A tank lid, 486 mm square and 4 mm thick, is bolted at its left and right edges. Its front and rear edges have no bolts, yet must press on a sealing cord. This part stiffens one such edge from above.

Measured from the lid's centre:
- the edge is at 243 mm, and the cord's middle line at 217 mm;
- strips along the bolted edges leave 436 mm free between them;
- under the lid a welded rib, 410 mm long, 6 mm thick and 30 mm high, runs along the edge at 200 mm; it carries the gas load toward the bolts and holds the edge down;
- a hanger plate stands upright at 255 mm, so nothing may reach that far.

Further requirements:
- lies on the lid's top face, which is flat stainless sheet there;
- the gas inside reaches 0.7 bar;
- rain, and -40 to +40 °C;
- 6,000 a year, two on each lid.

The unbolted edge needs more thickness just where the cord pushes up. I weld on a flat bar of 30 x 3 mm, sawn from stainless 304 like any stock length, with no holes or bends.

Flush with the lid's edge, the 30 mm width reaches in to 213 mm from the centre, so the bar lies over the cord's middle line at 217 mm. It also stays 12 mm clear of the hanger plate.

Welded together, lid and bar act as about 7 mm of steel. Along the edge that is (7/4)³ = 5.4 times as stiff as the 4 mm sheet. That would not hold the edge down by itself: resting on its ends alone, 435 mm of this section (30 x 7³/12 = 858 mm⁴) bows by nearly 3 mm for each newton per millimetre of cord. The rib under the lid carries that load, and the bar stiffens the sheet outside the rib.

The length is 435 ± 0.5 mm, in the 436 mm between the two bolted strips. A bar of the full 436 mm would have no play there, and one sawn a little long wouldn't go in. Set in the middle, this one leaves 0.25 to 0.75 mm at each end. That is far less than the sheet's own thickness, so the stiffening runs on round the lid without a soft gap at the corners.

The part in build123d (millimetres):

```python
"""Lid stiffener. x runs along the lid's edge; the origin is the middle of the bar's underside, 228 mm from the lid's centre."""

import math
from build123d import *

ORIGIN = (0, 0)
LID_STUD_X = 230
STRIP_WIDE = 24
STIFFENER_WIDE = 30
STIFFENER_T = 3
STIFFENER_PLAY = 1  # between the strips, both ends together; the bar is sawn to +-0.5


def outline(*corners, mode=Mode.ADD):
    """A polygon in the open sketch; a corner (x, y, r) is rounded to r."""
    points, path = [Vector(c[0], c[1]) for c in corners], []
    for k, corner in enumerate(corners):
        here = points[k]
        if len(corner) < 3 or not corner[2]:
            path.append([here])
            continue
        back, on = (points[k - 1] - here).normalized(), (points[(k + 1) % len(points)] - here).normalized()
        half = math.radians(back.get_angle(on)) / 2
        leg, sag = corner[2] / math.tan(half), corner[2] / math.sin(half) - corner[2]
        path.append([here + back * leg, here + (back + on).normalized() * sag, here + on * leg])
    edges = []
    for run, following in zip(path, path[1:] + path[:1]):
        if len(run) == 3:
            edges.append(Edge.make_three_point_arc(*run))
        if (following[0] - run[-1]).length > 1e-6:
            edges.append(Edge.make_line(run[-1], following[0]))
    add(Face(Wire(edges)), mode=mode)


def holes(d, *places):
    with Locations(*(places or [ORIGIN])):
        Circle(d / 2, mode=Mode.SUBTRACT)


size = (2 * LID_STUD_X - STRIP_WIDE - STIFFENER_PLAY, STIFFENER_WIDE)
thickness = STIFFENER_T
corner = 0
hole = 0
places = ()

with BuildPart() as part:
    with BuildSketch():
        outline(*[(a * size[0] / 2, b * size[1] / 2, corner) for a, b in ((-1, -1), (1, -1), (1, 1), (-1, 1))])
        if hole:
            holes(hole, *places)
    extrude(amount=thickness)

result = part.part
```
